A prosthetist sets heel firmness with this part: it lowers a foam column by 4.5 mm in six turns, and must stop positively at the firm end. Datum: the flat underside of the foot body's tail, up positive, with the column fully raised.

The tail has an M8 × 0.75 thread from 0 to 5.6 mm, then a 9 mm counterbore open at the top, about 12 mm up. Below zero, a flanged nut, M6 × 0.75 and 4.5 mm long, carries the column and must seat against a shoulder, where threadlocker holds it. The column pushes up with about 550 N at most. The only access is from below, through a 5 mm hole in the column. A hand may put 3 N·m on the key. The setting must not drift in walking; a rubber plug, 2.5 mm across and 8.4 mm long, is available to brake the thread. Sweat reaches it. One per foot, 6,000 feet a year.

It goes in from above, so its 8.8 mm head can land on the counterbore's floor and end the firm setting after exactly 4.5 mm. The M8 thread still has about 3.9 mm engaged there.

Stainless 304 resists sweat. Both threads are turned in one set-up, so the column's nut runs true to the tail. Undercuts of 1.3 mm under the head and at the shoulder let the threading tool run out and the nut seat.

The 3 mm hex socket is 4.5 mm deep in the lower end. The 5 mm undercut is the weak section: 3 N·m gives about 160 MPa in shear, which calls for cold-drawn bar and a test.

A 2.3 mm cross hole grips the plug over its middle 3 mm. Both mouths open to 3.3 mm, so the rubber has room to bulge as the thread squeezes it. At either end of the travel part of the plug leaves the thread, so its hold there needs a test.

The part in CadQuery (millimetres):

```python
"""Heel screw. It goes into the tail from above, and its head ends the firm setting. z is 0 at the shoulder that the column's flanged nut is screwed against."""

import math

import cadquery as cq

LEAD_IN = 0.4
SCREW_D = 8
SCREW_L = 11.3
HEAD_D = 8.8
HEAD_T = 1.2
SCREW_RELIEF = (6.9, 1.3)  # diameter, length
STUB_D = 6
STUB_RELIEF = (5, 1.3)
SOCKET_AF = 3
SOCKET_L = 4.5
SOCKET_DRILL = (2.9, 5.5)
PLUG_HOLE_D = 2.3
PLUG_Z = 5.2
PLUG_ROOM = (3.3, 2.2, 118)  # its ends bulge into both mouths of the hole: diameter, depth, drill point
FLANGE_T = 1.5
HUB_L = 3
HEAD_Z = SCREW_L - HEAD_T
STUB_L = FLANGE_T + HUB_L

r, neck_r, neck_z = SCREW_D / 2, SCREW_RELIEF[0] / 2, HEAD_Z - SCREW_RELIEF[1]
stub_r, relief_r, relief_z = STUB_D / 2, STUB_RELIEF[0] / 2, -STUB_RELIEF[1]
screw = (
    cq.Workplane("XZ")
    .polyline([(0, -STUB_L), (stub_r - LEAD_IN, -STUB_L), (stub_r, LEAD_IN - STUB_L), (stub_r, relief_z), (relief_r, relief_z), (relief_r, 0),
               (r - LEAD_IN, 0), (r, LEAD_IN), (r, neck_z), (neck_r, neck_z), (neck_r, HEAD_Z), (HEAD_D / 2, HEAD_Z), (HEAD_D / 2, SCREW_L), (0, SCREW_L)])
    .close()
    .revolve(360, (0, 0), (0, 1))
)

socket = cq.Workplane("XY").workplane(offset=-STUB_L)
corner_r = SOCKET_AF / 2 / math.cos(math.pi / 6)
corners = [(corner_r * math.cos(i * math.pi / 3), corner_r * math.sin(i * math.pi / 3)) for i in range(6)]
screw = screw.cut(socket.polyline(corners).close().extrude(SOCKET_L))
screw = screw.cut(socket.circle(SOCKET_DRILL[0] / 2).extrude(SOCKET_DRILL[1]))

room_d, room_l, point = PLUG_ROOM
room_y = r - room_l
hole_y = room_y - (room_d - PLUG_HOLE_D) / 2 / math.tan(math.radians(point / 2))
plug_hole = (
    cq.Workplane("XY", origin=(0, 0, PLUG_Z))
    .polyline([(0, -SCREW_D), (room_d / 2, -SCREW_D), (room_d / 2, -room_y), (PLUG_HOLE_D / 2, -hole_y),
               (PLUG_HOLE_D / 2, hole_y), (room_d / 2, room_y), (room_d / 2, SCREW_D), (0, SCREW_D)])
    .close()
    .revolve(360, (0, 0), (0, 1))
)

result = screw.cut(plug_hole)
```
